The operator's side wall of a wire straightener's stand supports the roll table and gives access to the drive. From the outlet end and the floor, it stands on a base 15.88 mm thick and 1,325 mm long, and carries a lid from 515 to 1,325 mm, underside at 1,411 mm; a toe slopes from (515, 455) to (0, 45), anchor pockets take 515 to 655 and 1,170 to 1,310 up to 100 mm high, and a door leaf covers 635 to 1,235 by 385 to 1,320 mm. A stop box at (1,280, 1,375) has M5 screws at lower left and upper right, 22 and 24 mm off its middle, and a switch at (1,283, 1,075) the same at 25 and 72 mm, with a 31.5 mm cable bush behind; the wall bears half of a 3.0 kN wire pull at 1,540 mm, and 20 are made yearly.

All the neighbours meet this wall in one plane, so it is a single flat plate: 6.35 mm S235, laser-cut with its toe slope, pocket notches and door opening, then welded into the stand and painted.

The opening is 560 x 895 mm, so the door leaf laps it by 20 mm all round. It leaves posts 140 and 110 mm wide. If each takes half of this wall's 1.5 kN, the narrower one bends with 0.75 kN x 448 mm = 336 N m, or 26 N/mm² on its 12,800 mm³.

The thickness also gives the M5 screws of the stop box and the switch about eight turns of thread (6.35 / 0.8), so no nuts are needed inside. Both boxes sit on the 110 mm post, clear of the door. A 32 mm hole behind the switch lets its cables enter from inside the stand, where they are protected.

The model, in build123d:

```python
"""Stand near side. x = 2385 is the stand's outlet end, z = 0 the floor, and y = 0 the wall's outer face."""

import math
from build123d import *

DOOR_LAP = 20
STAND_X, STAND_Y, STAND_TOP, TOE_X, STAND_PLATE = (2900, 3710), (40, 540), 1430, 2385, 6.35
ADD, CUT = Mode.ADD, Mode.SUBTRACT
AXES = {"X": Vector(1, 0, 0), "Y": Vector(0, 1, 0), "Z": Vector(0, 0, 1)}
PITCH_OF = {4: 0.7, 5: 0.8, 6: 1, 8: 1.25, 10: 1.5, 12: 1.75, 16: 2, 20: 2.5, 24: 3, 30: 3.5, 36: 4}
CLEAR_OF = {4: 4.5, 5: 5.5, 6: 6.6, 8: 9, 10: 11, 12: 13.5, 16: 17.5, 20: 22, 24: 26, 30: 33, 36: 39}


def point(axis, along, u=0, v=0):
    """Across X, u and v are y and z; across Y, x and z; across Z, x and y."""
    return {"X": (along, u, v), "Y": (u, along, v), "Z": (u, v, along)}[axis]


def across(axis, along):
    return {"X": Plane.YZ.offset(along), "Y": Plane.XZ.offset(-along), "Z": Plane.XY.offset(along)}[axis]


def facing(way, x=0, y=0, z=0):
    """A place whose own z points that way."""
    return Location((x, y, z), {"+X": (0, 90, 90), "-X": (0, -90, -90), "+Y": (-90, 0, 180), "-Y": (90, 0, 0), "+Z": (0, 0, 0), "-Z": (180, 0, 0)}[way])


def polar(r, angle, about=(0, 0)):
    return about[0] + r * math.cos(math.radians(angle)), about[1] + r * math.sin(math.radians(angle))


def bearing_of(a, b):
    return math.degrees(math.atan2(b[1] - a[1], b[0] - a[0]))


def both(n):
    return -n, n


def oblong(u0, u1, v0, v1, r=0):
    return [(u0, v0, r), (u1, v0, r), (u1, v1, r), (u0, v1, r)]


def path(corners, closed=False):
    """Lines through corners (u, v) or (u, v, radius)."""
    runs = []
    for k, c in enumerate(corners):
        p, r = c[:2], c[2] if len(c) > 2 else 0
        if r:
            back, on = bearing_of(p, corners[k - 1]), bearing_of(p, corners[(k + 1) % len(corners)])
            half = ((on - back + 180) % 360 - 180) / 2
            leg = r / abs(math.tan(math.radians(half)))
            runs.append((polar(leg, back, p), polar(math.hypot(leg, r) - r, back + half, p), polar(leg, on, p)))
        else:
            runs.append((p,))
    with BuildLine() as line:
        for k, run in enumerate(runs):
            if (k or closed) and math.dist(runs[k - 1][-1], run[0]) > 1e-6:
                Line(runs[k - 1][-1], run[0])
            if len(run) == 3:
                ThreePointArc(*run)
    return line.wire()


def raise_face(axis, a, b, face, mode=ADD):
    with BuildSketch(across(axis, min(a, b))) as sketch:
        add(face)
    extrude(sketch.sketch, abs(b - a), dir=AXES[axis], mode=mode)


def prism(axis, a, b, corners, mode=ADD):
    raise_face(axis, a, b, Face(path(corners, True)), mode)


def boss(axis, a, b, d, *at, mode=ADD):
    with Locations(*[facing("+" + axis, *point(axis, (a + b) / 2, *p)) for p in at or [(0, 0)]]):
        Cylinder(d / 2, abs(b - a), mode=mode)


def bore(axis, a, b, d, *at):
    boss(axis, a, b, d, *at, mode=CUT)


class Screws:
    """A set of screws that point one way: their heads bear at seat, and the tapped piece begins at face."""

    def __init__(self, kind, d, length, way, seat, face, at):
        self.kind, self.d, self.length, self.seat, self.face, self.at = kind, d, length, seat, face, at
        self.way, self.axis, self.sign = way, way[1], int(way[0] + "1")
        self.name, self.hole, self.counterbore = f"{kind} M{d}x{length}", CLEAR_OF[d], round(1.5 * d + 3)

    def clear(self, sunk=0):
        bore(self.axis, self.seat, self.face, self.hole, *self.at)
        if sunk:
            bore(self.axis, self.seat, self.seat - self.sign * sunk, self.counterbore, *self.at)

    def tap(self, through=0):
        depth = through or self.length - self.sign * (self.face - self.seat) + (5.5 if self.d > 24 else 3.2) * PITCH_OF[self.d]  # room for the tap's lead
        bore(self.axis, self.face, self.face + self.sign * depth, self.d, *self.at)

    def places(self):
        return [facing("+-"[self.sign > 0] + self.axis, *point(self.axis, self.seat, *p)) for p in self.at]


BUTTON = "Button screw"


def doorway(x, z, w, h):
    prism("Y", 0, 7, oblong(x + DOOR_LAP, x + w - DOOR_LAP, z + DOOR_LAP, z + h - DOOR_LAP, 10), CUT)


STAND_FOOT, STAND_LID, TOE_Z, POCKET = 15.88, 19.05, 455, (140, 100)
POCKETS = (STAND_X[0], STAND_X[1] - POCKET[0] - 15)
STAND_DOOR = (3020, 385, 600, 935)
REAR_ENTRY = 32
STOP_STATION, STARTER_SWITCH = facing("-Y", 3665, STAND_Y[0], 1375), facing("-Y", 3668, STAND_Y[0], 1075)
STATION_SCREWS = Screws(BUTTON, 5, 10, "-Z", 4, 0, [(-22, -24), (22, 24)])
SWITCH_SCREWS = Screws(BUTTON, 5, 10, "-Z", 4, 0, list(zip(both(25), both(72))))  # the upper one sits beside the conduit gland on top of the switch


def stand_side():
    notches = [c for x in POCKETS for c in ((x, STAND_FOOT), (x, POCKET[1]), (x + POCKET[0], POCKET[1]), (x + POCKET[0], STAND_FOOT))]
    prism("Y", 0, STAND_PLATE, [(TOE_X, STAND_FOOT), *notches, (STAND_X[1], STAND_FOOT), (STAND_X[1], STAND_TOP - STAND_LID),
                                (STAND_X[0], STAND_TOP - STAND_LID), (STAND_X[0], TOE_Z), (TOE_X, 45)])


with BuildPart() as side:
    stand_side()
    doorway(*STAND_DOOR)
    for place, screws in ((STOP_STATION, STATION_SCREWS), (STARTER_SWITCH, SWITCH_SCREWS)):
        with Locations(Pos(0, -STAND_Y[0], 0) * place):
            screws.tap(STAND_PLATE)
    bore("Y", 0, STAND_PLATE, REAR_ENTRY, (STARTER_SWITCH.position.X, STARTER_SWITCH.position.Z))  # cables enter the switch from behind

result = side.part
```
